- One of two lengthwise bearers under a harvesting robot's table.
- Datum: the cabinet's rear edge; distances run forward. The bearer must support the table from 0 to 1,990 mm.
- Five cross members lie on top, centred at 82, 418, 790, 1,330 and 1,960 mm. Each is held by an M6 screw on the bearer's centreline.
- Two trucks support it from below, at 214–350 and 1,430–1,566 mm. Their M6 screws are at 226, 248, 1,532 and 1,554 mm.
- The trucks' tops lie 60 mm below the cross members.
- One bearer also holds a cable chain's end underneath, with two M4 screws at 417 and 441 mm.
- Fastening points must shift a little at assembly.
- Design load: 440 N at mid-span. Humid greenhouse.
- Yearly need: 10.

Fastening points that must shift call for slots instead of drilled holes. I use 30 × 60 mm T-slot profile in 6063-T6, standing on its narrow side, and saw it to 1,990 mm. Slot nuts then take every screw above and below, and the piece needs no drilling.

The 60 mm height fills the space between trucks and cross members. For strength I count only the profile's outer skins, which give at least 126,000 mm⁴. Between the screw groups the span is about 1,306 mm, so 440 N at its middle makes 144 N m. That is 34 MPa at the top and bottom faces, and about 2.3 mm of sag. The inner webs reduce both.

The same plain length serves left and right.

CAD program (FreeCAD, mm):

```python
"""Long member. y runs forward, and the cabinet's rear edge, the brief's datum, lies at y = -1270; z points up from the middle of the profile's height."""

import math
import FreeCAD as App
import Part
from FreeCAD import Vector

AHEAD = Vector(0, 1, 0)
SLOT = (8.2, 2.2, 16.5, 9, 6.8, 2, 2.2)
GRID = 30
LONG_Y = (-1270, 720)
LENGTH = LONG_Y[1] - LONG_Y[0]


def mirrored(half):
    """The corners of an outline that is symmetric about its y axis."""
    return half + [(-x, y) for x, y in reversed(half)]


def prism(outline):
    """Extrudes an outline along the member. Its x and y become x and z."""
    points = [Vector(x, LONG_Y[0], z) for x, z in outline]
    return Part.Face(Part.makePolygon(points + points[:1])).extrude(AHEAD * LENGTH)


def make_long_member():
    mouth, lip, room, deep, core, web, skin = SLOT
    g, lean = GRID / 2, web / math.sqrt(2)
    floor = (g - deep - lean, g - deep)
    slot = prism(mirrored([floor, (room / 2, room / 2 + lean), (room / 2, g - lip), (mouth / 2, g - lip), (mouth / 2, g + 1)]))
    hub, shelf = core / 2 + web, room / 2 + web

    # The hollow between the two grid squares
    flank = [(hub - lean, hub - g), (shelf - lean, shelf - g), (g - skin, shelf - g)]
    void = prism(mirrored(flank + [(x, -z) for x, z in reversed(flank)]))

    member = Part.makeBox(GRID, LENGTH, 2 * GRID, Vector(-g, LONG_Y[0], -GRID))
    member = member.makeFillet(GRID / 15, [e for e in member.Edges if abs(e.Length - LENGTH) < 0.01])

    cuts = [void]
    for z, angles in ((-g, (90, 180, 270)), (g, (0, 90, 270))):
        cuts.append(Part.makeCylinder(core / 2, LENGTH, Vector(0, LONG_Y[0], z), AHEAD))
        for angle in angles:
            cuts.append(slot.rotated(Vector(0, 0, 0), AHEAD, angle).translated(Vector(0, 0, z)))
    return member.cut(cuts)


result = make_long_member()
Part.show(result)
```
